The slider that moves a syringe plunger needs its bearing. It runs on a hardened vertical shaft, 4 mm h6, and is held in a 7.00 mm reamed hole through the aluminium slider, which is 14 mm thick. The lead screw pulls on the slider 15 mm to one side of the shaft and the plunger resists 10 mm to the other, with up to 40 N if it jams.

The bearing is also the end stop in both directions. It meets a plastic holder below and an aluminium shelf above, whose facing surfaces are 102 mm apart; the stroke must be 70 mm. Speed is up to 60 mm/s, indoors, with little chance of being oiled. 200 a year.

The stops fix the length: 102 - 70 = 32 mm. That suits the bearing too. Screw and plunger form a couple of up to 40 N × 25 mm = 1,000 N·mm, which a 32 mm bush takes with about 31 N at each end. A bush only as long as the 14 mm slider would carry more than twice that.

Phosphor bronze, the first choice, runs well on a hardened shaft only while it is oiled. Here it would soon run dry and wear, so the material must change to oil-filled sintered bronze before the bush is made; the sizes stay. Its ends stand the contact at the stops: 40 N on a ring of 13.5 mm² is about 3 N/mm². It is turned from bar, with a sharp tool in the bore to keep the pores open, and soaked in oil again afterwards.

The bore is 4.05 mm, so the slider moves freely without much tilt. The outside is 7.03 mm, a 0.03 mm press in the slider's hole. Chamfers of 0.4 mm outside start the press, and 0.3 mm in the bore help the shaft in.

The model, in build123d:

```python
"""Slider bush."""

import math
from build123d import *

UP = (0, 0, 1)
BACK = (0, 1, 0)
RIGHT = (1, 0, 0)
PITCH = {2: 0.4, 2.5: 0.45, 3: 0.5, 4: 0.7, 5: 0.8, 6: 1, 6.35: 25.4 / 28}
LEAD_IN = 0.3
PRESS = 0.03
BUSH_D = 7
BUSH_L = 32


def outline(corners):
    """A face through corners (x, y) or (x, y, radius)."""
    spots, bends = [Vector(c[0], c[1]) for c in corners], []
    for k, c in enumerate(corners):
        p, r = spots[k], c[2] if len(c) > 2 else 0
        a, b = (spots[k - 1] - p).normalized(), (spots[(k + 1) % len(spots)] - p).normalized()
        half = math.acos(max(-1, min(1, a.dot(b)))) / 2
        bends.append((p + a * (r / math.tan(half)), p + (a + b).normalized() * (r / math.sin(half) - r), p + b * (r / math.tan(half))) if r else (p,))
    edges = []
    for here, there in zip(bends, bends[1:] + bends[:1]):
        if len(here) == 3:
            edges.append(Edge.make_three_point_arc(*here))
        if (there[0] - here[-1]).length > 1e-6:
            edges.append(Edge.make_line(here[-1], there[0]))
    face = Face(Wire(edges))
    return face if face.normal_at().Z > 0 else -face


def half_section(profile):
    return Plane.XZ * outline(profile)


def facing(at, way):
    """The place at this point whose z points that way."""
    return Location(Plane(at, x_dir=BACK if abs(way[0]) > 0.99 else RIGHT if abs(way[0]) < 1e-9 else UP, z_dir=way))


def pilot(h):
    """Diameter and full depth of the drill that goes ahead of a tap, reamer or boring head."""
    if h.kind == "bore":
        return h.d - 0.5, h.depth
    if h.kind == "tap":
        return round((h.d - PITCH[h.d]) * 20 + 0.01) / 20, h.depth + (0 if h.through else 2 * PITCH[h.d])
    return (round((h.d - 0.2) * 20) / 20, h.depth + (0 if h.through else 0.6)) if h.kind == "ream" else (h.d, h.depth)


def cut_holes(*groups):
    """Sinks these holes into the part that is being built."""
    for h in groups:
        core, deep = pilot(h)
        mouth = [(0, 0.2), (h.mouth / 2, 0.2), (h.mouth / 2, 0), (h.d / 2, (h.d - h.mouth) / 2)] if h.mouth else [(0, 0.2), (h.d / 2, 0.2)]
        end = [(h.d / 2, -h.depth), (core / 2, -h.depth), (core / 2, -deep), (0, -deep)] if deep > h.depth else [(h.d / 2, -h.depth), (0, -h.depth)]
        tool = Solid.revolve(half_section(mouth + end), 360, Axis.Z)
        add([facing(p, tuple(-Vector(h.along))) * tool for p in h.points], mode=Mode.SUBTRACT)


def make_round(profile, *holes):
    """A turned piece, from its half section (r, z)."""
    with BuildPart() as piece:
        revolve(half_section(profile), Axis.Z)
        cut_holes(*holes)
    return piece.part


BUSH_BORE = 4.05  # runs on the bought 4 h6 shaft

r, bore = (BUSH_D + PRESS) / 2, BUSH_BORE / 2

result = make_round([(bore + LEAD_IN, 0), (r - 0.4, 0), (r, 0.4), (r, BUSH_L - 0.4), (r - 0.4, BUSH_L), (bore + LEAD_IN, BUSH_L), (bore, BUSH_L - LEAD_IN), (bore, LEAD_IN)])
```
